Behind a welding robot's elbow rides a wire feeder of up to 10 kg, which this part has to carry through every arm movement. The elbow offers an upright machined face with four M6 threads, 20 mm apart lengthwise and 24 mm in height; take their centre as datum. The feeder stands on a 3 mm insulating plate whose underside is 35 mm up, and is held by M6 screws in 9 mm insulating bushes, 39 and 124 mm back and 50 and 98 mm inward from the face. Its centre of mass lies about 127 mm back. The elbow's lug rises 25 mm above the datum under the feeder. Spatter falls on everything here. 600 a year are needed.

An upright face and a level load call for an angle. One bend in 5 mm S355 sheet makes it, with no weld: a cheek against the elbow and a tray under the feeder.

The cheek is 57 mm deep at its four screws. Behind them it tapers to a 25 mm lip that runs to the tray's rear end. That lip makes the overhang an L-section: 100 N acting 76 mm behind the end of the taper gives 7.6 N m on about 865 mm³, or 9 MPa at rest, which leaves ample room for fast moves.

The tray's underside passes 5 mm over the elbow's lug. Its four holes are 9.2 mm, so the insulating bushes pass through and none of the feeder's screws touches the bracket. The bend has a 6 mm inside radius, so the sheet must be the cold-forming grade S355MC; ordinary S355 of this thickness wants 8 mm.

The model, in build123d:

```python
"""Feeder bracket. The brief's datum, the centre of the four threads on the elbow's face, lies at (61, -72, 92); x runs back, y inward and z up."""

import math
from build123d import *

JUNCTION_Y = -72
JUNCTION_LOW = 70
BRACKET_T, BRACKET_R, BRACKET_LUG = 5, 6, 80
BRACKET_SCREWS = [(x, z) for x in (51, 71) for z in (80, 104)]
FEEDER_LOW = 130
FEEDER_SCREWS = [(x, y) for x in (100, 185) for y in (-22, 26)]
TRAY_REAR, TRAY_FAR = 205, 40
INSULATOR_T = 3
FEEDER_BUSH_HOLE = 9.2
TRAY_TOP = FEEDER_LOW - INSULATOR_T
X, Y, Z = Vector(1, 0, 0), Vector(0, 1, 0), Vector(0, 0, 1)


def on(at, way):
    """The plane through a point that faces the given way."""
    return Plane(origin=at, z_dir=way, x_dir=Y if abs(way.X) > 0.9 else X)


def level(z):
    return Plane.XY.offset(z)


def side(y):
    """Sketch plane at y, drawn in x and z."""
    return Plane.XZ.offset(-y)


def across(x):
    """Sketch plane at x, drawn in y and z."""
    return Plane.YZ.offset(x)


def spots(plane, points):
    return [plane.from_local_coords(tuple(p)) for p in points]


def rounds(nodes, inset=0):
    """An anticlockwise outline as its rounds: (start, middle, end, radius), joined by straight lines."""
    wrap = [n[2] if len(n) > 3 else 0 for n in nodes]
    heading = [math.atan2(b[1] - a[1], b[0] - a[0]) + math.asin((ra - rb) / math.dist(a[:2], b[:2]))
               for a, b, ra, rb in zip(nodes, nodes[1:] + nodes[:1], wrap, wrap[1:] + wrap[:1])]
    result = []
    for k, node in enumerate(nodes):
        into, u, v = heading[k - 1], node[0], node[1]
        turn = (heading[k] - into) % math.tau if wrap[k] else (heading[k] - into + math.pi) % math.tau - math.pi
        r = wrap[k]
        if not r:
            r = math.copysign(node[2], turn) if len(node) > 2 else 0
            if r * turn <= inset * turn or not r:
                r = inset
            u, v = u - r * math.sin(into + turn / 2) / math.cos(turn / 2), v + r * math.cos(into + turn / 2) / math.cos(turn / 2)
        r -= inset
        result.append((*[(u + r * math.sin(into + turn * t), v - r * math.cos(into + turn * t)) for t in (0, 0.5, 1)], r))
    return result


def outline(nodes, inset=0):
    parts, edges = rounds(nodes, inset), []
    for (start, middle, end, r), following in zip(parts, parts[1:] + parts[:1]):
        if r:
            edges.append(Edge.make_three_point_arc(start, middle, end))
        if math.dist(end, following[0]) > 1e-6:
            edges.append(Edge.make_line(end, following[0]))
    return Face(Wire(edges))


def prism(sketch_plane, nodes, start, end, inset=0, mode=Mode.ADD):
    extrude(sketch_plane(start) * outline(nodes, inset), amount=abs(end - start), dir=(sketch_plane(end).origin - sketch_plane(start).origin).normalized(), mode=mode)


def pins(points, way, d, length, mode=Mode.SUBTRACT):
    """Cylinders from each point, into the face that looks the given way."""
    with Locations(*[on(p, way) for p in points]):
        Cylinder(d / 2, length, align=(Align.CENTER, Align.CENTER, Align.MAX), mode=mode)


CLEARANCE = {3: 3.4, 4: 4.5, 5: 5.5, 6: 6.6, 8: 9, 10: 11}
BRACKET_FRONT, BRACKET_Y = 42, JUNCTION_Y - BRACKET_T
BRACKET_CHEEK = [(BRACKET_FRONT, JUNCTION_LOW, 4), (BRACKET_LUG + 4, JUNCTION_LOW, 6), (112, 102, 20), (TRAY_REAR, 102, 4)]  # its lower edge

inner = TRAY_TOP - BRACKET_T
with BuildPart() as bracket:
    prism(across, [(BRACKET_Y, JUNCTION_LOW), (JUNCTION_Y, JUNCTION_LOW), (JUNCTION_Y, inner, BRACKET_R), (TRAY_FAR, inner), (TRAY_FAR, TRAY_TOP), (BRACKET_Y, TRAY_TOP, BRACKET_R + BRACKET_T)], 0, TRAY_REAR + 10)
    prism(side, [*BRACKET_CHEEK, (TRAY_REAR, TRAY_TOP + 1), (BRACKET_FRONT, TRAY_TOP + 1)], BRACKET_Y - 1, TRAY_FAR + 1, mode=Mode.INTERSECT)
    pins(spots(side(BRACKET_Y), BRACKET_SCREWS), -Y, CLEARANCE[6], BRACKET_T)
    pins(spots(level(TRAY_TOP), FEEDER_SCREWS), Z, FEEDER_BUSH_HOLE, BRACKET_T)

result = bracket.part
```
